The connector box of a servo motor can't be screwed straight to the housing: its four M4 screws, on a 60 mm square, would land in the cooling grooves. Design the adapter between them, 1,500 a year.

Datum is the housing's top face at the centre of the cable hole; x runs along the motor. The housing is flat to 27 either side of the centreline and has four M4 threads on a 30 mm square. A cable bush there is 27 across and 1.5 high. An earth screw at x -4, y -18 holds a lug that spans x -8 to 6.7 and y -22 to -14, with its lead rising. Gaskets above and below have a 46 mm square window and squeeze to 0.8. The box's foot is 68 square, and its screws reach 7.7 into your part. Outside is coolant.

Two screw patterns decide this part. The inner four hold it to the housing, the outer four hold the box to it, so neither set meets the grooves.

It is a plate 68 square and 10 thick, enough for the box screws' 7.7 mm of thread. The inner screws have counterbores 4.2 deep, so their 4 mm heads lie below the upper face. They sit inside the gaskets' window and need no seals of their own.

A 28 mm hole clears the cable bush. A bay 19 wide runs from it out to y -23 and leaves the housing open for the earth lug, which therefore bolts to the housing itself and not to a loose part.

I mill it from 6061 plate in two set-ups. Every feature is a straight cut, so it needs no casting die. It is painted against the coolant, but the counterbores' floors and the M4 threads are masked and stay bare: the gaskets insulate the plate, so only the screws connect it and the box to the earthed housing.

The part in build123d (millimetres):

```python
"""Connector base. z = 0 is its underside, 0.8 above the housing's top face; x and y are as in the brief."""

from build123d import *

CLEARANCE = {2.5: 2.9, 3: 3.4, 4: 4.5, 6: 6.6}
FOOT = 68
FOOT_R = 2
BASE_T = 10
BOX_SCREW_SPAN = 60
BOX_M = 4
BASE_SCREW_SPAN = 30
BASE_SINK_D = 8
BASE_SINK = 4.2
WINDOW = 46
BASE_HOLE, BAY_W, BAY_R = 28, 19, 5  # the bay leaves the housing open for the earth lug


def square(span):
    return [(x * span / 2, y * span / 2) for x, y in ((1, 1), (-1, 1), (-1, -1), (1, -1))]


with BuildPart() as base:
    with BuildSketch():
        RectangleRounded(FOOT, FOOT, FOOT_R)
        Circle(BASE_HOLE / 2, mode=Mode.SUBTRACT)
        RectangleRounded(BAY_W, WINDOW / 2, BAY_R, align=(Align.CENTER, Align.MAX), mode=Mode.SUBTRACT)
    extrude(amount=BASE_T)
    with Locations((0, 0, BASE_T)):
        with Locations(*square(BASE_SCREW_SPAN)):
            CounterBoreHole(CLEARANCE[BOX_M] / 2, BASE_SINK_D / 2, BASE_SINK)
        with Locations(*square(BOX_SCREW_SPAN)):
            Hole(BOX_M / 2)

result = base.part
```
